Inside a robot's upper arm, a belt keeps the blade's heading. One of its pulleys stands still on a hollow post, and that is the part to design. The pulley at the other end has 60 teeth and must turn half as far as the arm turns about the post.

Heights are from the post's top face.
- Post: 33.95 across, bore 22, four M3 threads, 6.5 deep, on a 28 circle.
- Belt: 5 mm round-tooth (5M), 12 wide, its middle at -2.5. It is laid in place before this part goes on from above.
- A lid's underside lies at +8, with a 40 mm hole over the post.
- Lines rise through the post; a bought snap bushing guards them and needs a 19 mm hole in a wall 6.5 thick.
- Torque: 1 N m. No play between belt and teeth.
- The blade's heading must be adjustable by a few tenths of a degree.
- Clocking: the post's threads lie at 45 degrees to the centre line of the lower arm, which carries the post. With the blade on its heading, a groove must lie on that line.
- Quantity: 200 a year.

Half the motion at 60 teeth means 30 teeth here, 46.6 mm across the tips. The part is turned from 6061 bar, and the teeth and holes are milled in one set-up. The grooves are 3.0 mm wide, the same as the belt's teeth, so there is no play.

It drops over the post like a cap. A 34 mm bore, 9.5 mm deep, centres it and leaves about 4 mm of metal under the grooves. The top wall is 6.5 mm thick with a 19 mm hole, as the bushing asks, and ends 1.5 mm below the lid.

The teeth are 14 mm long for the 12 mm belt. There is a flange of 52 mm at the top only; one below would stop the pulley from entering the belt.

Four M3 screws in 3.4 mm holes hold it. Their play of 0.2 mm each way at 14 mm radius turns the pulley by 0.8 degrees, and the blade by 0.4. That is the adjustment.

A groove lies midway between two screw holes, as the clocking asks. But a quarter turn is 7.5 teeth, so a pulley put on a quarter turn out sets the blade 3 degrees off, more than the screws' play can trim. To put that right, the lid must come off first, as the 52 mm flange won't pass its 40 mm hole. The flange also hides the grooves from above, so the part still needs a dot on its top face, over a groove that lies midway between two screw holes. It goes on with the dot on the lower arm's centre line.

The part in FreeCAD (millimetres):

```python
"""Post pulley. z = 0 is its lower end, 9.5 below the post's top face; 735.5, 745 and 751.5 are heights in the robot."""

import FreeCAD as App
import Part
from FreeCAD import Vector
from math import cos, hypot, pi, radians, sin, sqrt


def polar(r, angle):
    return r * cos(radians(angle)), r * sin(radians(angle))


def ring(d, count, start=0):
    """Points on a bolt circle."""
    return [polar(d / 2, start + 360 * k / count) for k in range(count)]


CLEAR = {3: 3.4, 4: 4.5, 5: 5.5, 6: 6.6}
LEAD_IN = 0.5
BELT_PITCH = 5
BELT_LAND = 0.572
TOOTH_W, TOOTH_H, TIP_R, TOOTH_LEAD_IN = 3, 2.05, 0.45, 0.3
ARM_GROOVE = TOOTH_W
POST_TEETH = 30
ELBOW_POST_D = 34
ELBOW_POST_TOP = 745
POST_PULLEY_SCREWS, POST_PULLEY_TOP, BUSHING_SEAT = ring(28, 4, 45), 751.5, 19
UPPER_TEETH_Z, UPPER_FACE = 735.5, 14


def chamfered(profile):
    """Corners (d, z) of a turned section, from a list in which (d, z, c) is a corner with a chamfer c."""
    corners = []
    for k, (d, z, *c) in enumerate(profile):
        for other in (profile[k - 1], profile[(k + 1) % len(profile)]) if c else ():
            share = c[0] / hypot((other[0] - d) / 2, other[1] - z)
            corners.append((d + (other[0] - d) * share, z + (other[1] - z) * share))
        corners += [] if c else [(d, z)]
    return corners


def section(profile):
    """The half section of a round piece, to revolve about z."""
    points = [Vector(d / 2, 0, z) for d, z in chamfered(profile)]
    return Part.Face(Part.makePolygon(points + points[:1]))


def drill(d, depth, places, z):
    """Drills that go down from a face at height z."""
    return [Part.makeCylinder(d / 2, depth, Vector(x, y, z - depth)) for x, y in places]


def pitch_d(teeth):
    return teeth * BELT_PITCH / pi


def tip_d(teeth):
    return round(pitch_d(teeth) - 2 * BELT_LAND, 2)


def groove_centres(teeth, width):
    """The centres of the floor of the groove on +x, and of the tooth tip beside it."""
    floor, tip, apart = tip_d(teeth) / 2 - TOOTH_H + width / 2, tip_d(teeth) / 2 - TIP_R, width / 2 + TIP_R
    x = (floor**2 + tip**2 - apart**2) / (2 * floor)
    return Vector(floor, 0, 0), Vector(x, sqrt(tip**2 - x**2), 0)


def towards(start, direction, distance):
    return start + Vector(direction).normalize() * distance


def mirrored(p):
    return Vector(p.x, -p.y, p.z)


def grooves(teeth, z, width, height):
    """The grooves of a 5M pulley from a height up, the first on +x: a round floor that runs into round tooth tips."""
    floor, tip = groove_centres(teeth, width)
    flank, crest = towards(floor, tip - floor, width / 2), towards(tip, tip, TIP_R)
    middle = towards(tip, flank + crest - tip * 2, TIP_R)
    outer = crest + Vector(1, 0, 0)
    profile = Part.Wire([
        Part.Arc(mirrored(flank), floor - Vector(width / 2, 0, 0), flank).toShape(),
        Part.Arc(flank, middle, crest).toShape(),
        Part.LineSegment(crest, outer).toShape(),
        Part.LineSegment(outer, mirrored(outer)).toShape(),
        Part.LineSegment(mirrored(outer), mirrored(crest)).toShape(),
        Part.Arc(mirrored(crest), mirrored(middle), mirrored(flank)).toShape(),
    ])
    groove = Part.Face(profile).extrude(Vector(0, 0, height)).translated(Vector(0, 0, z))
    return [groove.rotated(Vector(0, 0, 0), Vector(0, 0, 1), 360 * k / teeth) for k in range(teeth)]


POST_PULLEY_H = POST_PULLEY_TOP - UPPER_TEETH_Z
POST_PULLEY = [(ELBOW_POST_D, 0, LEAD_IN), (tip_d(POST_TEETH), 0, TOOTH_LEAD_IN), (tip_d(POST_TEETH), UPPER_FACE), (52, UPPER_FACE), (52, POST_PULLEY_H, 0.5),
               (BUSHING_SEAT, POST_PULLEY_H, 0.3), (BUSHING_SEAT, ELBOW_POST_TOP - UPPER_TEETH_Z), (ELBOW_POST_D, ELBOW_POST_TOP - UPPER_TEETH_Z)]

pulley = section(POST_PULLEY).revolve(Vector(0, 0, 0), Vector(0, 0, 1), 360)
pulley = pulley.cut(grooves(POST_TEETH, 0, ARM_GROOVE, UPPER_FACE))
pulley = pulley.cut(drill(CLEAR[3], POST_PULLEY_TOP - ELBOW_POST_TOP, POST_PULLEY_SCREWS, POST_PULLEY_H))  # their play trims the blade's heading

result = pulley.removeSplitter()
Part.show(result)
```
